One gloved finger or a whole hand turns this part to set temperature and time on a bench heater. It goes on an encoder's 6 mm shaft with a flat to 4.5 mm; the shaft ends 6 mm above the panel and the flat is 10 mm long. The detents take up to 12 N mm, and there is no end stop. Round the shaft is a hole 10.2 mm wide with a raised drip dam, 2 mm high, 13.6 mm across at the top and 17 at its foot. A window's edge runs 18.4 mm from the axis. It is pushed on from outside once the encoder is in place, without tools, and must not wobble or fall off. The panel is wiped with ethanol, and 10,000 heaters are built a year.

At 33 mm across, the knob fills the room below the window less 1.9 mm, and a detent of 12 N mm needs only 12 / 16.5 = 0.7 N at the rim. A dimple about 0.9 mm deep, 8 mm off the axis, lets one finger spin it.

It is moulded in ABS and cored from behind. The hollow also clears the drip dam, so the rim can hang 1.2 mm above the panel and shed water outside the dam.

The hub is 9 mm across and 6.5 mm long, and dips into the panel's hole. Its flatted bore is 0.15 mm clear of the shaft at the mouth. Four sharp ribs stand 0.1 mm into the shaft's space and are crushed as it enters, which takes up the tolerance of both parts. They start 1 mm inside the bore, so the shaft is guided before they bite. The shaft's end meets the ceiling and sets the height.

The part in CadQuery (millimetres):

```python
"""Knob. z = 0 is the rim's lower edge, KNOB_Z above the panel; BOARD_Z, the face that the encoder stands on, is measured from the panel."""

import cadquery as cq

DRAFT = 1
KNOB_D, KNOB_H, KNOB_Z, KNOB_DOME, DIMPLE_R, DIMPLE_Y = 33, 6, 1.2, 0.8, 11, -8
SHAFT_D = 6
SHAFT_FLAT = 4.5
SHAFT_H = 20
HUB_D, HUB_L, CRUSH_R, CRUSH = 9, 6.5, 0.5, 0.1  # four sharp ribs in the hub, which the shaft crushes
BOARD_Z = -14


def flatted(plane, d):
    y = SHAFT_FLAT - SHAFT_D + d / 2
    x = ((d / 2) ** 2 - y ** 2) ** 0.5
    return plane.moveTo(-x, y).threePointArc((0, -d / 2), (x, y)).close()


r, ceiling = KNOB_D / 2, BOARD_Z + SHAFT_H - KNOB_Z
edge, hub = (r - 0.4, KNOB_H), ceiling - HUB_L
rounded = (edge[0], r - 2.1, HUB_D / 2)
knob = (
    cq.Workplane("XZ")
    .polyline([edge, (r, 0), (r - 1.8, 0), (r - 2.1, ceiling - 0.5), (HUB_D / 2, ceiling), (HUB_D / 2 - 0.15, hub), (0, hub), (0, KNOB_H + KNOB_DOME)])
    .radiusArc(edge, (edge[0] ** 2 + KNOB_DOME ** 2) / (2 * KNOB_DOME))
    .close()
    .revolve(360, (0, 0), (0, 1))
    .edges("%CIRCLE")
    .filter(lambda e: any(abs(e.radius() - radius) < 0.01 for radius in rounded))
    .fillet(0.8)
)
bore = flatted(cq.Workplane("XY", origin=(0, 0, hub)), SHAFT_D + 0.3).extrude(HUB_L, taper=DRAFT / 2)

# crush ribs; the shaft is in the bore before it meets them
rib_r = SHAFT_D / 2 - CRUSH + CRUSH_R
ribs = (
    cq.Workplane("XY", origin=(0, 0, ceiling))
    .pushPoints([(-rib_r, 0), (0, -rib_r), (rib_r, 0), (0, SHAFT_FLAT - SHAFT_D / 2 - CRUSH + CRUSH_R)])
    .polygon(4, 2 * CRUSH_R)
    .extrude(1 - HUB_L)
    .faces("<Z")
    .edges()
    .chamfer(2 * CRUSH)
)
dimple = cq.Workplane("XY", origin=(0, DIMPLE_Y, KNOB_H + KNOB_DOME + DIMPLE_R - 1.1)).sphere(DIMPLE_R)

result = knob.cut(bore).union(ribs).cut(dimple)
```
